A gripper is mounted on a robot's tool flange by way of an adapter, which also brings it power. Design the adapter. Heights are from the gripper's seating face, negative toward the robot.

1. Robot side: ISO 9409-1-50-4-M6. Four M6 threads on a 50 mm circle, a 31.5 mm recess 6 deep, and a 6 mm dowel hole on the same circle, at +y, midway between two of the threads.
2. Gripper side: a 69.96 mm spigot, 1.65 mm long, round a 51 mm opening. Four M4 screws at x = ±12, y = ±29 reach 7 mm past the seat. A hole for a 3 mm pin at x = −30.5, y = 0 lets it on one way only. Two M2 screw heads, 3.8 mm wide, stand out of the gripper to −1.8 at x = y = ±19.8.
3. A contact block, 25 × 6 mm, must stand on a floor at −9.5. Its two M2 screws are 19 mm apart along x.
4. A 3.9 mm cable enters from the side, at +y.
5. The wrist can load it with 55 N m.
6. Outside: 85 mm at most.
7. 3,000 a year.

The adapter is screwed to the robot first, from inside, and the gripper then covers those screws. That makes it a shallow cup, turned from 6061-T6.

The contact block needs a floor 9.5 mm down. Another 4.5 mm under the M6 heads gives a body 14 mm thick, and an M6 × 12 then has 7.5 mm in the robot. At 55 N m the joints tip over the rims of their seats, and the worst screw, M6 or M4, carries about 0.6 kN.

On the robot side a 31.46 mm pilot, 4 long, enters the recess, and a blind hole takes the 6 mm dowel. On the other side a 70 mm seat, 1.5 deep, centres the gripper. The gripper's spigot is longer than that, so it bears on the seat and not on the rim. Its two M2 heads drop into the 11 mm counterbores of the M6 screws, 0.6 mm from the wall and 1.7 mm above the M6 heads.

The room inside is 51 mm wide, stepping to 42 for the contacts. The 3 mm index pin is pressed into a blind hole. The cable comes through a 5.5 mm hole, which takes a grommet, at −4.2 mm. The outside is 75 mm.

The part in FreeCAD (millimetres):

```python
"""Coupling."""

import math
import FreeCAD as App
import Part
from FreeCAD import Vector

PITCH = {2: 0.4, 2.5: 0.45, 3: 0.5, 4: 0.7, 5: 0.8, 6: 1, 8: 1.25, 10: 1.5}
TAP_DRILL = {2: 1.6, 2.5: 2.05, 3: 2.5, 4: 3.3, 6: 5, 8: 6.8, 10: 8.5}
CLEAR = {2: 2.4, 2.5: 2.7, 3: 3.4, 4: 4.5, 6: 6.6, 8: 8.5}
EDGE = 0.3  # lead-in chamfers
SLIP = 0.04
TOOL_PCD = 50
TOOL_RECESS_D = 31.5
TOOL_DOWEL = 6
COUPLING_D, COUPLING_T, COUPLING_RIM = 75, 14, 1.5
COUPLING_SEAT_D, COUPLING_ROOM_D, COUPLING_STEP, COUPLING_WELL_D, COUPLING_ROOM, COUPLING_FLOOR, COUPLING_PILOT = 70, 51, 7.2, 42, 9.5, 4.5, 4
BODY_SCREW_X = 12
BODY_SCREW_Y = 29
BODY_SCREW_Z = 13
INDEX_AT = (-30.5, 0)
GRIP_FIT = 0.02
CONTACT_HOLES = 19
LEAD_Z = -4.2
LEAD_HOLE = 5.5
KEY_DEPTH = 4.2
BOLT_SEAT_D = 11
Y = Vector(0, 1, 0)
Z = Vector(0, 0, 1)


def polar(r, angle):
    return r * math.cos(math.radians(angle)), r * math.sin(math.radians(angle))


def circle_of(d, angles):
    return [polar(d / 2, a) for a in angles]


def evenly(count, start=0):
    return [start + 360 * k / count for k in range(count)]


def corners(x, y):
    return [(x, y), (-x, y), (-x, -y), (x, -y)]


def chamfered(*outline):
    """A half section of (radius, z) corners; a third number chamfers that corner."""
    spots = [Vector(corner[0], 0, corner[1]) for corner in outline]
    points = []
    for k, corner in enumerate(outline):
        here = spots[k]
        sides = (spots[k - 1], spots[(k + 1) % len(spots)])
        points += [here + (s - here).normalize() * corner[2] for s in sides] if len(corner) > 2 else [here]
    return points


def turned(outline):
    """The half section revolved about z."""
    half = Part.Face(Part.makePolygon(outline + [outline[0]]))
    return half.revolve(Vector(0, 0, 0), Z, 360)


def bore(d, depth, at, out=Z):
    """A cutter that enters at a point of the face whose outward normal is out."""
    return Part.makeCylinder(d / 2, depth, at, out * -1)


def drilled_for(d, depth):
    return depth + 2 * PITCH[d]


def tapped(d, depth, at):
    return [bore(d, depth, at), bore(TAP_DRILL[d], drilled_for(d, depth), at)]


def thread_depth(d, engaged):
    return round(engaged + 1.5 * PITCH[d] + 0.2, 1)


TOOL_SCREWS = circle_of(TOOL_PCD, evenly(4, 45))
SOCKET_THREAD = thread_depth(2, 3)
BODY_SCREWS = corners(BODY_SCREW_X, BODY_SCREW_Y)
CONTACT_SCREWS = circle_of(CONTACT_HOLES, evenly(2))
BODY_THREAD = thread_depth(4, 20 - BODY_SCREW_Z)


def coupling_outline():
    pilot, r = (TOOL_RECESS_D - SLIP) / 2, COUPLING_D / 2
    return chamfered(
        (0, -COUPLING_T - COUPLING_PILOT), (pilot, -COUPLING_T - COUPLING_PILOT, 0.5), (pilot, -COUPLING_T), (r, -COUPLING_T, 0.8), (r, COUPLING_RIM, EDGE),
        (COUPLING_SEAT_D / 2, COUPLING_RIM, EDGE), (COUPLING_SEAT_D / 2, 0), (COUPLING_ROOM_D / 2, 0), (COUPLING_ROOM_D / 2, -COUPLING_STEP),
        (COUPLING_WELL_D / 2, -COUPLING_STEP), (COUPLING_WELL_D / 2, -COUPLING_ROOM), (0, -COUPLING_ROOM),
    )


def make_coupling():
    """Its back fits ISO 9409-1-50-4-M6."""
    coupling = turned(coupling_outline())
    holes = []
    for x, y in TOOL_SCREWS:
        at = Vector(x, y, 0)
        holes += [bore(CLEAR[6], COUPLING_T, at), bore(BOLT_SEAT_D, COUPLING_T - COUPLING_FLOOR, at)]
    for x, y in BODY_SCREWS:
        holes += tapped(4, BODY_THREAD, Vector(x, y, 0))
    index = Vector(INDEX_AT[0], INDEX_AT[1], 0)
    holes += [bore(3 - GRIP_FIT, KEY_DEPTH, index), bore(2.8, KEY_DEPTH + 0.8, index)]
    for x, y in CONTACT_SCREWS:
        holes += tapped(2, SOCKET_THREAD, Vector(x, y, -COUPLING_ROOM))
    dowel = Vector(0, TOOL_PCD / 2, -COUPLING_T)
    holes += [bore(TOOL_DOWEL - GRIP_FIT, KEY_DEPTH, dowel, Z * -1), bore(TOOL_DOWEL - 0.2, KEY_DEPTH + 0.8, dowel, Z * -1)]
    holes.append(bore(LEAD_HOLE, 15, Vector(0, COUPLING_D / 2, LEAD_Z), Y))
    for hole in holes:
        coupling = coupling.cut(hole)
    return coupling.removeSplitter()


result = make_coupling()
Part.show(result)
```
